Two exhaust stacks stand behind the head of a toy robot, each on an upright acetal cross axle, 4.7 mm over the tips with arms 1.8 mm wide, and each needs a pipe end that hides the axle's tip. Taking the pipe's foot as zero, the axle ends 10.8 mm above it, a connector 1.2 mm below it comes within 4.1 mm of the axis, and there is room for 38 mm of height. A child pushes the pipe on and pulls it off by hand, it must stay on when the robot is turned over, and the yearly need is 100,000.

With the axle reaching 10.8 mm up, a pipe 15.8 mm long covers its tip with 5 mm to spare. It is 7.8 mm across, so it stays inside the 4.1 mm that the connector below leaves.

It is moulded upright in ABS and parted at half its height. A cross-shaped core from each end forms the hole. Both cores need draft, so the hole is loose at its mouths and narrowest in the middle, at 4.64 mm over the tips. The axle passes that point, 7.9 mm up, and is gripped there.

Four flutes, 0.5 mm deep, run down the outside between the arms of the cross. There the wall would be 2.6 mm thick, against 1.58 mm over the arms' tips; the flutes bring it to 2.1 mm, which evens the cooling.

CAD program (CadQuery, mm):

```python
"""Sleeve. Z runs up the pipe; the origin is at half its height, 7.9 above the foot."""

import math
import cadquery as cq

PITCH = 8
PLAY = 0.1  # off each side of a piece
GRIP = 0.02
DRAFT = 0.6
SLOPE = math.tan(math.radians(DRAFT))
BEAM_T = 7.8
AXLE_D, AXLE_ARM = 4.7, 1.8


def cross(d=AXLE_D, arm=AXLE_ARM):
    return (
        cq.Sketch()
        .rect(d + 1, arm)
        .rect(arm, d + 1)
        .clean()
        .circle(d / 2, mode="i")
        .clean()
    )


half = PITCH - PLAY

plan = (
    cq.Sketch()
    .circle(BEAM_T / 2)
    .parray(BEAM_T / 2 + 1.1, 45, 360, 4)
    .circle(1.6, mode="s")
    .reset()
    .clean()
)

# A plan, drafted both ways from its middle.
part = cq.Workplane("XY").placeSketch(plan).extrude(half, both=True, taper=DRAFT)

# A cross hole right through, cored from both ends: it grips hardest at the middle.
wider = 2 * SLOPE * half
middle = cross(AXLE_D - 3 * GRIP, AXLE_ARM)
mouth = cross(AXLE_D - 3 * GRIP + wider, AXLE_ARM + wider)

# The lower core rounds the cross's inner corners towards the middle; the upper one keeps them sharp.
lower_core = (
    cq.Workplane("XY", origin=(0, 0, -half))
    .placeSketch(mouth)
    .extrude(half, taper=DRAFT)
)
upper_core = (
    cq.Workplane("XY")
    .placeSketch(middle, mouth.moved(cq.Location((0, 0, half))))
    .loft()
)

result = part.cut(lower_core).cut(upper_core)
```
